This gear passes the turn of a handwheel shaft to a toothed sector, at one eighth of the angle. Distances are from the inner face of the frame plate, going inward.

- Sector: part of a 144-tooth wheel, module 3, 20° pressure angle, 19 mm wide, from 4 to 23 mm. Centres are 243 mm apart.
- Shaft: 19.99 mm seat with a shoulder at 2 mm. A 6 × 6 × 22 key to DIN 6885 A lies from 18 to 40 mm, and the next part's key starts at 47 mm.
- The gear is fitted after the shaft, from inside, and must stay against the shoulder.
- The teeth must always stand at the same angle to the key, as a dial depends on it.
- Up to 38 N·m, turned by hand; greased once, with scale dust about.
- 500 a year.

One eighth of 144 is 18 teeth, which at 20° need no correction against undercut. The teeth are 24 mm wide, from 2 to 26 mm, so they overlap the sector on both sides. The force at the 27 mm pitch radius is 1.4 kN, about 80 MPa at the root of a tooth over the sector's width. C45 carries that, and its teeth are induction hardened against the dust.

Behind the teeth is a 14 mm boss. At 42 mm it lies under the 46.5 mm root circle, so the hob runs out freely. An M6 set screw through the boss presses on the key, which holds the gear against the shoulder without marking the shaft.

The keyway is broached first, and the blank is hobbed on a keyed arbor, with the hob timed to the arbor's key. This puts one tooth exactly over the keyway on every piece. The tooth gaps are cut 0.12 mm wider than half the pitch, for backlash. The bore is ground after hardening.

The model, in build123d:

```python
"""Pinion. z = 0 is the boss's free end, 40 mm from the frame plate; z runs back towards the plate."""

from math import acos, cos, degrees, pi, radians, tan
from build123d import *

EDGE, LEAD = 0.5, 1  # chamfers: broken edge, lead-in
KEY_W = 6
KEYWAY = 2.8
SEAT_D = 20
MODULE, PRESSURE_ANGLE, ROOT_FILLET, BACKLASH = 3, 20, 1.4, 0.12  # backlash of each gear
PINION_TEETH = 18
PINION_W = 24
PINION_L = 38
BOSS_D = 42
SET_SCREW = 6
SET_SCREW_Z = 7


def polar(radius, *angles):
    return [Vector(radius, 0).rotate(Axis.Z, angle) for angle in angles]


def half_section(*corners):
    """Sketch of a turned piece; a corner is (diameter, z) or (diameter, z, chamfer)."""
    with BuildSketch(Plane.XZ) as half:
        Polygon(*[(d / 2, z) for d, z, *_ in corners], align=None)
        for d, z, size in (corner for corner in corners if len(corner) == 3):
            chamfer(half.vertices().sort_by_distance((d / 2, z))[0], size)
    return half.sketch


def tooth_gap(teeth):
    """The room between two involute teeth, about +x."""
    pitch_r = MODULE * teeth / 2
    base_r, root_r, out_r = pitch_r * cos(radians(PRESSURE_ANGLE)), pitch_r - 1.25 * MODULE, pitch_r + 1.25 * MODULE
    start_r = max(base_r, root_r)

    def involute(r):
        return tan(acos(base_r / r)) - acos(base_r / r)

    half = (pi * MODULE / 2 + BACKLASH) / 2 / pitch_r - involute(pitch_r)
    radii = [start_r + (out_r - start_r) * (i / 6) ** 2 for i in range(7)]
    if root_r < base_r:
        radii = [root_r, base_r] + radii[3:]
    flank = [polar(r, degrees(half + involute(max(r, base_r))))[0] for r in radii]
    with BuildSketch() as gap:
        with BuildLine():
            mirror(Spline(*flank), Plane.XZ)
            for end in (flank[0], flank[-1]):
                Line(end, (end.X, -end.Y))
        make_face()
        fillet(gap.vertices().group_by(Axis.X)[0], ROOT_FILLET)
    return gap.sketch


def keyed_bore():
    with BuildSketch() as bore:
        Circle(SEAT_D / 2)
        Rectangle(KEY_W, SEAT_D / 2 + KEYWAY, align=(Align.CENTER, Align.MIN))
    return bore.sketch


tip_d, boss_l = MODULE * (PINION_TEETH + 2), PINION_L - PINION_W
gap = tooth_gap(PINION_TEETH)
with BuildPart() as pinion:
    revolve(half_section((SEAT_D, 0, EDGE), (BOSS_D, 0, LEAD), (BOSS_D, boss_l), (tip_d, boss_l, LEAD),
                         (tip_d, PINION_L, LEAD), (SEAT_D, PINION_L, EDGE)))
    extrude(keyed_bore(), PINION_L, mode=Mode.SUBTRACT)
    with BuildSketch():
        with PolarLocations(0, PINION_TEETH):
            add(gap)
    extrude(amount=PINION_L, mode=Mode.SUBTRACT)
    with Locations(Pos(0, BOSS_D / 2, SET_SCREW_Z) * Rot(X=-90)):
        Hole(SET_SCREW / 2, BOSS_D / 2)

result = pinion.part
```
